A flagon's lid is round, but its spout sticks out in front. This piece rides on the lid and covers the spout against dust and insects. It must also show the range's heart motif.

Measure from the rim plane and the jug's axis. The brass lid is 88 mm across. Its brim top is 2 mm high at the edge and 3.6 mm at radius 36 mm, and a convex ring then climbs to 11.2 mm at radius 29 mm. The spout's top is 0.4 mm below the rim. Its sides run at 33° to the centreline and meet in a 2.5 mm radius, 65.4 mm in front of the axis.

When shut, the piece must not touch the spout, yet the gap may be 1.5 mm at most. It is joined permanently to the lid at low heat, tinned with it, and lifts with it. We will make 1,500 a year.

The heart's point already has the shape of a spout, so I give it the same 33° flanks, 2.5 mm radius and reach of 65.4 mm. Its two lobes lie back over the lid's ring. The flat underside is 0.5 mm above the rim, which leaves 0.9 mm over the spout: no contact, and inside the limit.

Brass CC754S solders to the lid and takes the same tin. The piece is gravity cast face down in a two-half die, with sides drafted 2°. The feeder sits on the flat underside, where its mark is milled away out of sight.

The land on the brim is milled to the lid with 0.1 mm for solder. The lobes stay as cast and clear the ring by 0.3 mm, so they cannot hold the land off its seat. The cross ridge and raised nose are ornament.

The model, in CadQuery:

```python
"""Spout cover."""

import math
import cadquery as cq

SEAM = 0.1  # room for solder between machined faces; the tin goes on after soldering
CAST_ROOM = 0.3  # the same, beside a face that stays as cast
DRAFT = 2


def crown(radius, edge, top):
    """Edge, middle and top of a spherical cap's profile."""
    ball = (radius ** 2 + (top - edge) ** 2) / (2 * (top - edge))
    return [(radius, edge), (radius / 2, top - ball + math.sqrt(ball ** 2 - radius ** 2 / 4)), (0, top)]


BEAK_APEX = 67.5
TIP_R = 2.5
LID_R, BRIM_T = 44, 2
RING = [(36, 3.6), (33.2, 8.2), (29, 11.2)]
COVE = [(28.5, 12.2), (22.5, 14), (18, 17.4)]
DOME = crown(15.5, 18.6, 24.5)
COVE_STEP = (17.5, 18.3)
HEART_CORNER, HEART_LOBE, HEART_CLEFT = (20.8, -35.5), (10, -30.5), (0, -36.5)
LOBE_CROWN = [(29, 13.3), (36, 10.6), (44, 5.2)]
HEART_CREASE, HEART_TIP, HEART_HALF = 38.5, 65.5, 22
HEART_GAP = 0.5  # its underside stands this far over the rim, clear of the spout
HEART_TOPS = [(4.8, [(7.5, 8), (4, 8.3), (1, 8.5)], 8.6),  # across, at the crease: side, hollow, ridge
              (2.2, [(7.5, 2.4), (2.8, 5.4), (1, 10.6)], 10.9)]  # and at the tip, where the ridge rises to a nose


def lid_outside():
    """The lid as a solid; the cover is saddled on it."""
    return (
        cq.Workplane("XZ")
        .moveTo(0, 0)
        .lineTo(LID_R, 0)
        .lineTo(LID_R, BRIM_T)
        .lineTo(*RING[0])
        .threePointArc(RING[1], RING[2])
        .lineTo(*COVE[0])
        .threePointArc(COVE[1], COVE[2])
        .lineTo(*COVE_STEP)
        .lineTo(*DOME[0])
        .threePointArc(DOME[1], DOME[2])
        .close()
        .revolve(360, (0, 0, 0), (0, 1, 0))
    )


def flip(point):
    """The point's mirror image across the middle of the cover."""
    return (-point[0], point[1])


def heart():
    """The spout cover, before it is fitted to the lid."""
    lobes = (
        cq.Workplane("XZ")
        .moveTo(*LOBE_CROWN[0])
        .threePointArc(LOBE_CROWN[1], LOBE_CROWN[2])
        .lineTo(LOBE_CROWN[-1][0], 0)
        .lineTo(LOBE_CROWN[0][0], 0)
        .close()
        .revolve(360, (0, 0, 0), (0, 1, 0))
    )
    beyond_crease = (
        cq.Workplane("XZ", origin=(0, -HEART_CREASE, 0))
        .rect(3 * LID_R, 3 * LID_R)
        .extrude(LID_R)
    )

    sections = []
    for y, (side, hollow, ridge) in zip((HEART_CREASE, HEART_TIP), HEART_TOPS):
        section = (
            cq.Workplane("XZ", origin=(0, -y, 0))
            .moveTo(0, 0)
            .lineTo(HEART_HALF, 0)
            .lineTo(HEART_HALF, side)
            .lineTo(*hollow[0])
            .threePointArc(hollow[1], hollow[2])
            .lineTo(0, ridge)
            .lineTo(*flip(hollow[2]))
            .threePointArc(flip(hollow[1]), flip(hollow[0]))
            .lineTo(-HEART_HALF, side)
            .lineTo(-HEART_HALF, 0)
            .close()
        )
        sections.append(section.val())
    beak = cq.Workplane(obj=cq.Solid.makeLoft(sections))

    edge = (
        cq.Workplane("XY")
        .moveTo(0, -BEAK_APEX)
        .lineTo(*HEART_CORNER)
        .threePointArc(HEART_LOBE, HEART_CLEFT)
        .threePointArc(flip(HEART_LOBE), flip(HEART_CORNER))
        .close()
        .val()
    )
    outline = cq.Sketch().face(edge).vertices("<Y or <X or >X").fillet(TIP_R).reset()
    body = (
        cq.Workplane("XY", origin=(0, 0, HEART_GAP))
        .placeSketch(outline)
        .extrude(LOBE_CROWN[0][1], taper=DRAFT)
    )
    return lobes.cut(beyond_crease).union(beak).intersect(body)


def cover_bed(room):
    """What the cover sits on: its land is milled to the brim, its lobes lie as cast over the ring."""
    lid = lid_outside()
    ring = cq.Workplane("XY").circle(RING[0][0]).extrude(LID_R, both=True)
    return (
        lid.intersect(ring)
        .translate((0, -CAST_ROOM, CAST_ROOM))
        .union(lid.translate((0, -room, room)))
    )


result = heart().cut(cover_bed(SEAM))
```
